A hand-guided lifting arm stands on a column whose square foot is screwed to this part; this part is held to a concrete floor. Datum: the column's axis and the floor.

- Floor side: eight M16 anchors on a 610 mm square, at its corners and the middles of its sides, standing 58 mm above the floor. Each takes a 3 mm washer and a 14.8 mm nut.
- Column side: a foot 470 mm square and 20 mm thick, held by eight M16 × 40 screws with 3 mm washers on a 425 mm square, again at corners and mid-sides.
- Four M12 levelling screws press down on it at the corners of a 372 mm square.
- Load: 10.3 kN·m overturning in any direction, and 8 kN down.
- Room: 750 × 750 mm.
- Indoors; 150 a year.

The plate has to pass the overturning moment from the foot screws out to the anchors. I make it from 20 mm S235, laser-cut to 660 mm square, which leaves 25 mm from anchor centre to edge.

With the moment square to a side, each outer anchor pulls 10.3 kN·m/(6 × 0.305 m) = 5.6 kN. Three of them, 92.5 mm outside the screw row, bend the plate with 1.56 kN·m. Across the row, less its three holes, that is 38 MPa.

Along a diagonal it is worse. The corner anchor, 0.431 m out, pulls 10.3 kN·m × 0.431 m/(6 × (0.305 m)²) = 8.0 kN. It sits 131 mm outside the corner screw and bends the corner with 1.04 kN·m. Across the 332 mm of plate there, less one hole, that is 49 MPa. S235 of this thickness yields at 225 MPa, so mild steel is enough.

The foot screws need threads, not nuts, because the underside lies on concrete. They reach 17 mm into the 20 mm plate. The anchor holes are 18 mm, for drilling error in the floor.

The middle carries little, so a 250 mm window is cut there. It saves 7.7 kg, leaves 79 mm of metal to the nearest screw hole, and stays well inside the levelling screws.

The model, in CadQuery:

```python
"""Floor plate."""

from math import cos, radians, sin
import cadquery as cq

CLEAR = {4: 4.5, 5: 5.5, 6: 6.6, 8: 9, 10: 11, 12: 13.5, 16: 18}
PLATE_T = 20
FLOOR_W = 660
ANCHOR_PITCH = 610
FOOT_PITCH = 425
FLOOR_WINDOW = 250  # under the foot plate


def polar(r, angle):
    return r * cos(radians(angle)), r * sin(radians(angle))


def circle_of(d, count, start=0):
    return [polar(d / 2, start + 360 * k / count) for k in range(count)]


def corners(w, h):
    return [(x * w / 2, y * h / 2) for x in (-1, 1) for y in (-1, 1)]


def square_of_eight(w):
    return corners(w, w) + circle_of(w, 4)


ANCHORS = square_of_eight(ANCHOR_PITCH)
FOOT_BOLTS = square_of_eight(FOOT_PITCH)

plate = (
    cq.Workplane("XY")
    .box(FLOOR_W, FLOOR_W, PLATE_T, centered=(True, True, False))
    .edges("|Z")
    .fillet(5)
    .faces(">Z")
    .workplane()
    .pushPoints(ANCHORS)
    .hole(CLEAR[16])
    .faces(">Z")
    .workplane()
    .pushPoints(FOOT_BOLTS)
    .hole(16)
    .faces(">Z")
    .workplane()
    .pushPoints([(0, 0)])
    .hole(FLOOR_WINDOW)
)

result = plate
```
